A robot has to notice when its nose touches something. Design the piece that is touched. Origin: floor under the mast's axis, 338.75 mm behind the nose wall at z 160; forward is −y.

From z 160 down, that 3 mm wall leans back by 12°. Distances down the wall start there. It has 7.2 mm holes at x ±56, 84 down. Two switch strips, 120 x 10 x 4, are stuck on it at 70 and 98 down, centred. Springs at the holes, 9.4 across and 6 long as fitted, push outward with 3.3 N each at 0.66 N/mm. Behind the wall, a 9 mm washer and a lock nut on an M3 screw at each hole keep the piece from coming off.

A touch anywhere on the nose must press a strip. After 2 mm of travel the wall, not the strips, must take the blow of 150 N. A grille's foot stands at y −329, x ±25, z 104 to 110. Side bumpers begin at x ±76. Outdoors, 30 a year.

The back of this piece is all small features at a 12° lean, and the front is a wedge. Powder printing in PA12 makes both at once without a tool, and the nylon is tough enough for knocks.

The wedge is 148 mm wide and stands 2.5 mm off the wall. Two 6.6 mm studs slide in the wall's holes and take M3 screws from the front. Pockets round them seat the springs.

Three pips face each strip with a gap of 0.8 mm. A square touch therefore reaches the strips at 2 x (3.3 + 0.8 x 0.66) = 7.7 N, and a touch at one end or edge rocks the piece on to the nearest pip.

Collars, 12.4 mm across, meet the wall after 2 mm. Each has 42 mm² of ring left round its spring, so 150 N on the two gives 1.8 MPa. A recess behind the middle clears the grille's foot.

The model, in build123d:

```python
"""Nose bumper. A wedge with a step; it floats on two sprung studs, between two switch strips."""

import functools
import math
from build123d import *

WALL = 3  # formed covers
HALF_WIDTH = 243
FACET_ANGLE = 34.5
CORNER_R = 24
TAIL_REACH = 221
RIM_Z = 203
EDGE_R = 7
FLOOR_Z = 40
KNEE_Z = 160
SKIRT_DRAFT = 3
SEAM = 1.5
SKIRT_REACH, SKIRT_LEANS = (HALF_WIDTH, 269, 341, TAIL_REACH), (15, 13.5, 12, 10)  # side, facet, nose, tail
SUMP_Z = 29
SUMP = (332, 114)
SUMP_FOOT = (316, 98)
SKIRT_SCREWS = [(s * x, y) for x, y in ((66, -281), (162, -128), (125, 172)) for s in (1, -1)]
BUMPER_PROUD = 17
NOSE_SCREWS = [(-56, -84), (56, -84)]
STROKE = 2
STUD_D = 6.6
STUD_HEAD = 7.5
COLLAR_D = 12.4
SPRING_D = 9.4
SPRING_L = 6
RIBBON_W = 10
RIBBON_T = 4
RIBBON_GAP = 0.8
NOSE_STRIPS = (120, [(0, -70), (0, -98)])
BASE_Z = 47
LOWER_GRILLE_Y = -329
LOWER_GRILLE_Z = (110, 167)
AXLE_Y = 27


def sin(a):
    return math.sin(math.radians(a))


def cos(a):
    return math.cos(math.radians(a))


def tan(a):
    return math.tan(math.radians(a))


STANDING = (Align.CENTER, Align.CENTER, Align.MIN)


def wall(heading, reach, z, lean=0):
    """A wall that faces the heading, stands at reach from the mast's axis at height z, and leans in; x runs along it, y up it."""
    out = Vector(cos(heading), sin(heading), 0)
    return Plane(out * reach + Vector(0, 0, z), (-out.Y, out.X, 0), out * cos(lean) + Vector(0, 0, sin(lean)))


def across(y):
    """An upright plane at y that faces forward; its x and y are the robot's x and z."""
    return Plane.XZ.offset(-y)


def on(plane, x=0, y=0, z=0, flip=False):
    return Location(plane) * Location((x, y, z), (180 if flip else 0, 0, 0))


def both_sides(half):
    return half + [(-x, y) for x, y in half[::-1] if x]


def block(x, y, z):
    """A box between pairs of limits."""
    return Solid.make_box(abs(x[1] - x[0]), abs(y[1] - y[0]), abs(z[1] - z[0]), Plane((min(x), min(y), min(z))))


def rods(points, d, low, high, plane=Plane.XY):
    """Round bars square to a plane, for bosses and holes."""
    return [Solid.make_cylinder(d / 2, high - low, Plane(plane.from_local_coords((x, y, low)), plane.x_dir, plane.z_dir)) for x, y in points]


def rounded(corners, radius=0):
    """A flat polygon; radius is one for all corners, or a list."""
    if sum(a[0] * b[1] - a[1] * b[0] for a, b in zip(corners, corners[1:] + corners[:1])) < 0:
        corners, radius = corners[::-1], radius[::-1] if isinstance(radius, list) else radius
    face = Face(Wire.make_polygon(corners))
    for corner, r in zip(corners, radius if isinstance(radius, list) else [radius] * len(corners)):
        if r:
            face = face.fillet_2d(r, [min(face.vertices(), key=lambda v: (Vector(v) - Vector(corner)).length)])
    return face


def plan(side, facet, nose, tail):
    """The body's six corners, from the reach of its walls."""
    return both_sides([((facet - nose * sin(FACET_ANGLE)) / cos(FACET_ANGLE), -nose), (side, (side * cos(FACET_ANGLE) - facet) / sin(FACET_ANGLE)), (side, tail)])


def turned(profile):
    """The half section of a round piece, from (diameter, z) corners."""
    return Plane.XZ * rounded([(d / 2, z) for d, z in profile])


KNEE_IN = (RIM_Z - KNEE_Z) * tan(SKIRT_DRAFT)
CHIN = wall(-90, SKIRT_REACH[2] - KNEE_IN, KNEE_Z, -SKIRT_LEANS[2])


@functools.cache
def skirt_body(depth=0, top=RIM_Z - SEAM):
    """The lower body with the sump under its motors, or what lies a depth under its skin."""
    floor = FLOOR_Z + depth
    rows = [(floor, [KNEE_IN + (KNEE_Z - floor) * tan(a) + depth / cos(a) for a in SKIRT_LEANS]), (KNEE_Z, [KNEE_IN + depth] * 4), (top, [(RIM_Z - top) * tan(SKIRT_DRAFT) + depth] * 4)]
    with BuildPart() as body:
        loft([rounded(plan(*(r - i for r, i in zip(SKIRT_REACH, ins))), CORNER_R - depth).moved(Pos(0, 0, z)) for z, ins in rows], ruled=True)
        fillet(body.edges().group_by(Axis.Z)[0], EDGE_R - depth)
        for z, (width, length) in ((floor, SUMP), (SUMP_Z + depth, SUMP_FOOT)):
            with BuildSketch(Plane((0, AXLE_Y, z))):
                RectangleRounded(width - depth, length - depth, 14 - depth / 2)
        loft()
        fillet(body.edges().group_by(Axis.Z)[0], EDGE_R - depth)
        with Locations([(x, y, floor) for x, y in SKIRT_SCREWS]):  # raised seats for the base plate
            Cone(12 + depth / 3, 6 + depth / 3, BASE_Z - FLOOR_Z - WALL, align=STANDING, mode=Mode.SUBTRACT)
    return body.part


def bumper_back(plane, screws, length, strips, high):
    """The features behind a bumper, in order: room for its strips; studs, their collars, and three pips on each strip; spring seats and screw holes"""
    room = [block((x - length / 2 - 2, x + length / 2 + 2), (y - RIBBON_W / 2 - 1, y + RIBBON_W / 2 + 1), (0, SPRING_L)).moved(Location(plane)) for x, y in strips]
    pips = [block((-5, 5), (-1.5, 1.5), (RIBBON_T + RIBBON_GAP, high)).moved(on(plane, x + k * (length / 2 - 10), y)) for x, y in strips for k in (-1, 0, 1)]
    seats = [make_ring(STUD_D, SPRING_D + 0.6, 0, SPRING_L).moved(on(plane, x, y)) for x, y in screws]
    return [(room, Mode.SUBTRACT), (pips + rods(screws, COLLAR_D, STROKE, high, plane), Mode.ADD), (rods(screws, STUD_D, -WALL, high, plane), Mode.ADD), (seats, Mode.SUBTRACT),
            (rods(screws, 3.4, -WALL, STUD_HEAD, plane), Mode.SUBTRACT), (rods(screws, 6.4, STUD_HEAD, 2 * BUMPER_PROUD, plane), Mode.SUBTRACT)]


def nose_wedge():
    middle = [(-305, 46), (-320, 46), (-346, 91), (-346, 96), (-334, 107), (-305, 107)]
    end = [(-305, 47), (-318, 47), (-334, 108), (-335, 116), (-332, 121), (-305, 121)]
    with BuildPart() as wedge:
        loft([Plane.YZ.offset(x) * rounded(row) for x, row in ((-74, end), (-59, middle), (59, middle), (74, end))], ruled=True)
    return wedge.part


CASTOR_H = 100  # top of the castor behind the nose; the grille's foot stands 4 mm higher


@functools.cache
def make_ring(bore, d, low, high):
    """A plain ring between two heights; it cuts the spring seats."""
    with BuildPart() as ring:
        revolve(turned([(bore, low), (d, low), (d, high), (bore, high)]))
    return ring.part


with BuildPart() as bumper:
    add(nose_wedge())
    add(skirt_body(-STROKE - 0.5), mode=Mode.SUBTRACT)
    add(block((-27, 27), (LOWER_GRILLE_Y - STROKE - 0.5, -300), (CASTOR_H + 2, LOWER_GRILLE_Z[0])), mode=Mode.SUBTRACT)  # clear of the grille's foot
    for solids, mode in bumper_back(CHIN, NOSE_SCREWS, *NOSE_STRIPS, STUD_HEAD):
        add(solids, mode=mode)
    with BuildSketch(across(-333)):
        with Locations((0, 75)):
            RectangleRounded(22, 7, 1.5)
    extrude(amount=15, mode=Mode.SUBTRACT)

result = bumper.part
```
